At the tail of a quadcopter, two video antennas must stand up in a V and survive being landed on. The datum is the midpoint between two round posts at the underside of the top deck, with the nose toward +y. The posts are 5 mm across, at x ±12.5, and run 22 mm down to the floor; the deck goes on after this piece. Its tail edge lies at most 3.2 mm behind the posts' centres, and the antennas pass behind it. The antennas' axes cross at y -9, 11.3 mm below the deck, 51 degrees apart and leaning 20 degrees back. Each weighs 2.6 g and has a 3.4 mm stem that starts 5 mm up from the crossing. Its thin lead and small plug must pass down and forward to a transmitter whose sockets reach up to 13.7 mm below the deck. Make 800 a year.

Antennas snap if they are held stiffly, so the holder is TPU, and it grips everything by stretch instead of screws.

Two closed sleeves, 11 mm high, slide down the posts. Their bores are 4.7 mm on 5 mm posts, with a small cone at the bottom to start them. At that height the underside stays above the transmitter's sockets. Swept wings join the sleeves to two sockets, and a web between the sockets stiffens the V.

Each socket is 5.9 mm across. Its bore is 3.1 mm for the 3.4 mm stem and 8.7 mm deep, down to a shoulder that sets the antenna's height. Below that a 2.8 mm hole passes the lead and its plug to a common opening underneath.

The body is moulded with one slide. The sloping bores are drilled afterwards, because moulding them would need another moving core for each angle.

The model, in CadQuery:

```python
"""Antenna holder. Each stem is pushed in as far as a shoulder, and its socket is stretched over it.

The origin lies 60.2 mm ahead of the midpoint between the posts, and 11 mm below the deck's underside."""

from math import asin, atan2, cos, hypot, radians, sin, tan
import cadquery as cq

PLATE_T, ARM_T, DECK = 2, 4, 22
Z_FRONT = 3  # this and ANTENNA_Z are heights over the ground; Z_TOP is the deck's underside
Z_ARM = Z_FRONT + PLATE_T
Z_REAR = Z_ARM + ARM_T
Z_FLOOR = Z_REAR + PLATE_T
Z_TOP = Z_FLOOR + DECK
GRIP = 0.15  # radial interference of the soft sleeves and sockets


def pair(x, y):
    return [(x, y), (-x, y)]


def both(half):
    """A whole outline from the circles of its right half."""
    return half + [(-x, y, r) for x, y, r in reversed(half) if x]


def tangents(circles):
    """Start and end of the straight from each circle to the next."""
    runs = []
    for (x0, y0, r0), (x1, y1, r1) in zip(circles, circles[1:] + circles[:1]):
        a = atan2(y1 - y0, x1 - x0) + asin((r0 - r1) / hypot(x1 - x0, y1 - y0))
        runs.append(((x0 + r0 * sin(a), y0 - r0 * cos(a)), (x1 + r1 * sin(a), y1 - r1 * cos(a))))
    return runs


def outline(circles, z=0):
    """The wire of a belt that runs anticlockwise round circles (x, y, r); r < 0 is a hollow."""
    runs = tangents(circles)
    belt = cq.Workplane("XY", origin=(0, 0, z)).moveTo(*runs[0][0])
    for (_, end), following in zip(runs, runs[1:] + runs[:1]):
        belt = belt.lineTo(*end).tangentArcPoint(following[0], relative=False)
    return belt.close()


STANDOFF_X = 12.5
STANDOFF_Y = -60.2
STANDOFF_D = 5
SLEEVE_D, SLEEVE_TAPER, HOLDER_H = 7.3, 0.3, 11
ANTENNA_Y, ANTENNA_Z, ANTENNA_LEAN, ANTENNA_SPREAD = -69.2, 21.7, 20, 25.5  # where the two antennas' axes cross
SOCKET_D, SOCKET_END, STEM_D, STEM_START = 5.9, 13.7, 3.4, 5
SOCKET_BORE, SOCKET_DEPTH, SOCKET_MOUTH = 2.8, 11, 3.9  # a U.FL plug passes
WING_LOW = [(0.6, -71.1, 1.6), (11.6, -66.8, -3), (STANDOFF_X, STANDOFF_Y, SLEEVE_D / 2 - 0.1), (6.8, -60.2, -2)]
WING_HIGH = [(5.2, -72.5, 2.4), (13, -68.7, -5), (STANDOFF_X, STANDOFF_Y, (SLEEVE_D - SLEEVE_TAPER) / 2 - 0.1), (6, -60.4, -3)]
VALLEY_R = {2.5: 2, 12.4: 12}  # radius of the blend between the sockets, by height
SADDLE_Z, SADDLE_R = 13.6, 4


def antenna_place(side):
    return (
        cq.Location((0, ANTENNA_Y, ANTENNA_Z))
        * cq.Location((0, 0, 0), (1, 0, 0), ANTENNA_LEAN)
        * cq.Location((0, 0, 0), (0, 1, 0), side * ANTENNA_SPREAD)
    )


def socket_place(side):
    return cq.Location((0, 0, HOLDER_H - Z_TOP)) * antenna_place(side)


def at_standoffs(solid):
    return cq.Workplane("XY").pushPoints(pair(STANDOFF_X, STANDOFF_Y)).eachpoint(lambda loc: solid.moved(loc))


def holder_hollows():
    """The sleeves' bores and the way out for the coaxial leads, all open below."""
    bores = (
        cq.Workplane("XY")
        .pushPoints(pair(STANDOFF_X, STANDOFF_Y))
        .circle(STANDOFF_D / 2 - GRIP)
        .extrude(HOLDER_H)
        .union(at_standoffs(cq.Solid.makeCone(STANDOFF_D / 2 + 0.25, STANDOFF_D / 2 - 0.35, 0.6)))
    )
    leads = outline(both([(0.9, ANTENNA_Y - 1.2, 1.2), (1.6, ANTENNA_Y + 4, 1.2)])).extrude(3.4, taper=2)
    return bores.union(leads)


def valley(z, r):
    """A section of the web: a hollow of radius r runs into both sockets, in front and behind."""
    x, buried = z * tan(radians(ANTENNA_SPREAD)), SOCKET_D / 2 - 0.1
    y = ((buried + r + 0.005) ** 2 - x**2) ** 0.5
    return outline([(0, -y, -r), (x, 0, buried), (0, y, -r), (-x, 0, buried)], z)


def holder_blank():
    """Two closed sleeves, stretched over the standoffs, are joined by swept wings to a V of sockets; z = 0 is its underside."""
    sleeve = cq.Solid.makeCone(SLEEVE_D / 2, (SLEEVE_D - SLEEVE_TAPER) / 2, HOLDER_H).rotate((0, 0, 0), (0, 0, 1), 90)
    wing = cq.Workplane(obj=cq.Solid.makeLoft([outline(WING_LOW).val(), outline(WING_HIGH, HOLDER_H).val()], True))
    web = cq.Workplane(obj=cq.Solid.makeLoft([valley(z, r).val() for z, r in VALLEY_R.items()], True)).cut(
        cq.Workplane("XZ", origin=(0, 0, SADDLE_Z)).circle(SADDLE_R).extrude(SOCKET_D, both=True)
    )
    blank = (
        wing.union(at_standoffs(sleeve))
        .union(wing.mirror("YZ"))
        .union(cq.Workplane(obj=web.val().moved(socket_place(0))))
    )
    for side in (1, -1):
        socket = cq.Workplane(cq.Plane(socket_place(side)))
        blank = blank.union(
            socket.transformed(rotate=(0, 0, 90), offset=(0, 0, -2)).circle(SOCKET_D / 2).extrude(SOCKET_END + 3)
        ).cut(socket.workplane(offset=SOCKET_END).circle(SOCKET_D / 2 + 0.3).extrude(3))
    below = cq.Workplane("XY", origin=(0, ANTENNA_Y, -10)).box(60, 60, 10, centered=(True, True, False))
    return blank.cut(below).cut(holder_hollows())


holder = holder_blank()
for side in (1, -1):
    end = cq.Workplane(cq.Plane(socket_place(side) * cq.Location((0, 0, SOCKET_END))))
    holder = holder.copyWorkplane(end).hole(SOCKET_BORE, SOCKET_DEPTH)
    holder = holder.copyWorkplane(end).cskHole(STEM_D - 2 * GRIP, SOCKET_MOUTH, 90, SOCKET_END - STEM_START)

result = holder
```
